Four brass cable-entry bushes in a plastic junction box must be joined electrically by this part, which is soldered to them and then moulded in. The datum is the point where the four bush axes cross, 90 degrees apart in one plane. Each bush has a square head from 33.6 to 36.6 mm out, whose flat foot is 18.7 mm wide and 11.1 mm below the datum, and then a barrel 22.3 mm over its knurl. Four M4 inserts come from below on a 60 mm circle, midway between the bushes, with 5.5 mm collars 0.7 mm high on 7 mm bodies. Nothing may come within 2 mm of the sealing faces, 43.2 mm out. The path must equal 4 mm² of copper and carry 6 kA for 10 ms. We need 50,000 a year.

One stamping can reach all eight soldered parts: a floor disc with four ears bent up behind the bush heads. I take C260 brass, 0.8 mm thick, because it bends and solders well. At each bush the foot gives 18.7 x 0.8 = 15 mm² and the ear's two legs 3.8 mm². At 28% of copper's conductivity that equals 5.3 mm² of copper.

The ears are 25.2 mm wide with 22.4 mm holes, which leaves a 1.4 mm ring, wider than the sheet is thick. The bend's inner radius of 0.7 mm would lift the head off the floor, so a 20.4 mm window is cut through each bend. It starts 34.8 mm out and leaves 1.2 mm of foot to solder. Insert holes of 5.66 mm give the solder a 0.08 mm gap.

A progressive die makes the part. It is stress relieved against season cracking, then nickel plated.

The part in OpenSCAD (millimetres):

```openscad
// Earth plate. A floor disc with an ear round each bush, behind its head; a window through each bend lets the head stand flat on the floor.
// The origin is in the middle of the floor's underside, 11.9 mm below the point where the bush axes cross; z points up.

$fn = 96;

BORE_D = 80;
RIM_Z = 46;
FLOOR = 7.9;
ENTRIES = 4;
FIRST_ENTRY = 45;
BUSH_SQUARE = 22.2;
PLATE_D = 78.6;
PLATE_FLAT = 35;
EAR_AT = 36.6;
PLATE_T = 0.8;
BEND_R = 0.7;
EAR_W = 25.2;
EAR_HOLE_D = 22.4;
EAR_WINDOW = 20.4;
WINDOW_AT = 34.8;
INSERT_CIRCLE = 60;
COLLAR_D = 5.5;
SOLDER_GAP = 0.08;
PLATE_Z = FLOOR + PLATE_T;
ENTRY_Z = PLATE_Z + BUSH_SQUARE / 2;
PLATE_HOLE_D = COLLAR_D + 2 * SOLDER_GAP;
ENTRY_ANGLES = [for (k = [0 : ENTRIES - 1]) FIRST_ENTRY + 360 / ENTRIES * k];

axis_z = ENTRY_Z - FLOOR;
heel = EAR_AT + PLATE_T;
eps = 0.01;

// Points of an arc about the centre of the bend.
function bend(r, from, to, steps = 24) = [
    for (i = [0 : steps])
        let (a = from + (to - from) * i / steps)
        [EAR_AT - BEND_R + r * cos(a), PLATE_T + BEND_R + r * sin(a)]
];

// An upright prism along +x: straight sides from the floor, a round at the bush axis.
module arch(width, d) {
    rotate([90, 0, 90])
        linear_extrude(BORE_D) {
            translate([-width / 2, -eps])
                square([width, axis_z + eps]);
            translate([0, axis_z])
                circle(d = d);
        }
}

module ear() {
    intersection() {
        rotate([90, 0, 0])
            linear_extrude(EAR_W + 2 * eps, center = true)
                polygon(concat(
                    [[PLATE_FLAT - eps, 0]],
                    bend(BEND_R + PLATE_T, -90, 0),
                    [[heel, RIM_Z], [EAR_AT, RIM_Z]],
                    bend(BEND_R, 0, -90),
                    [[PLATE_FLAT - eps, PLATE_T]]
                ));
        arch(EAR_W, EAR_W);
    }
}

module window() {
    translate([WINDOW_AT, 0, 0])
        arch(EAR_WINDOW, EAR_HOLE_D);
}

module plate() {
    linear_extrude(PLATE_T)
        difference() {
            intersection() {
                circle(d = PLATE_D, $fn = 192);
                rotate(FIRST_ENTRY)
                    square(2 * PLATE_FLAT, center = true);
            }
            for (a = ENTRY_ANGLES)
                rotate(a - FIRST_ENTRY)
                    translate([INSERT_CIRCLE / 2, 0])
                        circle(d = PLATE_HOLE_D);
        }
}

difference() {
    union() {
        plate();
        for (a = ENTRY_ANGLES)
            rotate(a) ear();
    }
    for (a = ENTRY_ANGLES)
        rotate(a) window();
}
```
